- Datum: centre of the underside, which lands on a flat steel flange; a port bolt at 0°.
- Clamps a 25.4 mm window, its face 0.35 below datum, through a 20.35 x 1.78 rubber ring that it carries down. The ring pushes back with up to 280 N.
- Screws: six M3 x 8 countersunk, heads 6.72, on 37, at 30° and every 60°. Flange threads start 1.3 down; engage 4.
- Port bolts: six on 58.7, wrench 13 across.
- Lens tube: 1.035 inch-40.
- Cage: 4-40 holes on a 30 square, first at 15°; 6 mm rods, 5 mm studs, 2.5 of room below datum.
- Accessories: 2-56 on 33.3 at 0, 120, 180, 300°; 1.6 pins on 31 at 60, 240°.
- Keep 17 clear, 8 high at most.
- Helium must reach the window's edge.
- In air, baked at 150 °C; 600 yearly.

Most of this cap's shape comes from fitting optics between screws and wrenches. It stays in air, so aluminium 6061-T6 will do, turned from bar, milled and anodised black against stray light.

- **Outline:** 48.5 mm holds the cage threads. Six scallops leave a 16.3 mm circle round each bolt.
- **Brim:** 3 mm high, so a 5 mm stud projects 2 mm into the 2.5 mm of room.
- **Screw seats:** 90° cones sink the heads 0.8 mm below the brim, which gives about 4.2 mm of full thread engagement.
- **Ring groove:** 1.0 mm deep, so the cord is squeezed to 1.35 mm, or 24%. Its 20.6 mm land stretches the ring by 1% and holds it while the cap is lowered.
- **Bore:** 19 mm, with the tube thread above a 1.3 mm relief. The crown ends at 6.4 mm.
- **Helium:** two grooves underneath join the ring groove to the accessory holes at 0 and 180°, which go right through.

CAD program (build123d, mm):

```python
"""Cap."""

from math import sqrt
from build123d import *

BOLTS = 6
APERTURE = 19
POCKET_D = 25.6  # outer wall of the ring groove
GROOVE_ID, GROOVE_DEPTH = 20.6, 1  # the inner wall stretches the ring 1% and so holds it on the cap
LAND_BREAK = 0.2  # lead-in of the land that the ring slips over
SCREW_CIRCLE, SCREW_START = 37, 180 / BOLTS
COUNTERBORE_D = 8.3
SCREW_HOLE = 3.4
CAP_D, CAP_H, BRIM_H, BRIM_R = 48.5, 6.4, 3, 0.5
CROWN_D, CONE_D = 35.8, 46.8
SCALLOP_R, SCALLOP_CIRCLE, SCALLOP_BLEND = 9.5, 61.4, 1
LIP_CHAMFER = 1.7
TUBE_D = 26.29
TUBE_MOUTH = 27
RELIEF_D, RELIEF_W = 26.6, 1.3
CAGE_SIDE, CAGE_START = 30, 15  # 30 mm optical cage
CAGE_D = 2.845
CAGE_MOUTH = 3.2
ROD_SEAT_D, INNER_BLEND, OUTER_BLEND = 6.4, 1, 0.5
MOUNT_CIRCLE, MOUNT_ANGLES = 33.3, (0, 120, 180, 300)
MOUNT_D = 2.184
MOUNT_MOUTH = 2.6
PIN_CIRCLE, PIN_ANGLES, PIN_D = 31, (60, 240), 1.6
PIN_DEPTH = 4  # the pin holes are blind, the tapped holes go through
VENT_W, VENT_DEPTH = 2, 0.5  # two leak-test grooves for the window seal
CAGE_CIRCLE = CAGE_SIDE * sqrt(2)


def on_circle(diameter, angles):
    return [Vector(diameter / 2, 0).rotate(Axis.Z, angle) for angle in angles]


BOLT_ANGLES = range(0, 360, 360 // BOLTS)
SCALLOP_PLACES = on_circle(SCALLOP_CIRCLE, BOLT_ANGLES)
SCREW_PLACES = on_circle(SCREW_CIRCLE, [SCREW_START + angle for angle in BOLT_ANGLES])
CAGE_PLACES = on_circle(CAGE_CIRCLE, range(CAGE_START, 360, 90))
MOUNT_PLACES = on_circle(MOUNT_CIRCLE, MOUNT_ANGLES)
PIN_PLACES = on_circle(PIN_CIRCLE, PIN_ANGLES)


def cap_outline():
    """Scallops leave room for the flange bolts' washers and a wrench."""
    with BuildSketch() as outline:
        Circle(CAP_D / 2)
        with Locations(SCALLOP_PLACES):
            Circle(SCALLOP_R, mode=Mode.SUBTRACT)
        fillet(outline.vertices().group_by(SortBy.DISTANCE, tol_digits=3)[-1], SCALLOP_BLEND)
    return outline.sketch


def cap_hollows():
    """Counterbores, scallops and the cage rod seats that blend into both, above the brim."""
    with BuildSketch(Plane.XY.offset(BRIM_H)) as hollows:
        with Locations(SCREW_PLACES):
            Circle(COUNTERBORE_D / 2)
        with Locations(SCALLOP_PLACES):
            Circle(SCALLOP_R)
        with Locations(CAGE_PLACES):
            Circle(ROD_SEAT_D / 2)
        cusps = hollows.vertices(Select.LAST).group_by(SortBy.DISTANCE, tol_digits=3)
        for ring, radius in zip(cusps, (INNER_BLEND, OUTER_BLEND)):
            fillet([hollows.vertices().sort_by_distance(cusp)[0] for cusp in ring], radius)
    return hollows.sketch


with BuildPart() as cap:
    with BuildSketch(Plane.XZ) as section:
        Polygon((APERTURE / 2, 0), (CAP_D / 2, 0), (CAP_D / 2, BRIM_H), (CONE_D / 2, BRIM_H),
                (CROWN_D / 2, CAP_H), (TUBE_MOUTH / 2, CAP_H), (TUBE_D / 2, CAP_H - (TUBE_MOUTH - TUBE_D) / 2),
                (TUBE_D / 2, BRIM_H), (APERTURE / 2 + LIP_CHAMFER, BRIM_H),
                (APERTURE / 2, BRIM_H - LIP_CHAMFER), align=None)
        fillet(section.vertices().group_by(Axis.X)[-1].sort_by(Axis.Y)[-1], BRIM_R)
        with Locations((0, BRIM_H + RELIEF_W / 2)):
            Rectangle(RELIEF_D, RELIEF_W, mode=Mode.SUBTRACT)
    revolve()
    extrude(cap_outline(), CAP_H, mode=Mode.INTERSECT)
    # Groove of the cushion ring
    with BuildSketch():
        Circle(POCKET_D / 2)
        Circle(GROOVE_ID / 2, mode=Mode.SUBTRACT)
    extrude(amount=GROOVE_DEPTH, mode=Mode.SUBTRACT)
    chamfer(cap.edges().filter_by(GeomType.CIRCLE).sort_by_distance((GROOVE_ID / 2, 0, 0))[0], LAND_BREAK)
    # Helium reaches the window seal through two opposite accessory holes
    with BuildSketch():
        SlotCenterToCenter(MOUNT_CIRCLE, VENT_W)
        Circle((GROOVE_ID + POCKET_D) / 4, mode=Mode.SUBTRACT)
    extrude(amount=VENT_DEPTH, mode=Mode.SUBTRACT)
    # Screw heads sink below the seats of the cage rods
    extrude(cap_hollows(), CAP_H, mode=Mode.SUBTRACT)
    with Locations((0, 0, BRIM_H)):
        with Locations(SCREW_PLACES):
            CounterSinkHole(SCREW_HOLE / 2, COUNTERBORE_D / 2, counter_sink_angle=90)
        with Locations(CAGE_PLACES):
            CounterSinkHole(CAGE_D / 2, CAGE_MOUTH / 2, counter_sink_angle=90)
    # Tapped holes and pin holes for accessories on the crown
    with Locations((0, 0, CAP_H)):
        with Locations(MOUNT_PLACES):
            CounterSinkHole(MOUNT_D / 2, MOUNT_MOUTH / 2, counter_sink_angle=90)
        with Locations(PIN_PLACES):
            Hole(PIN_D / 2, PIN_DEPTH)

result = cap.part
```
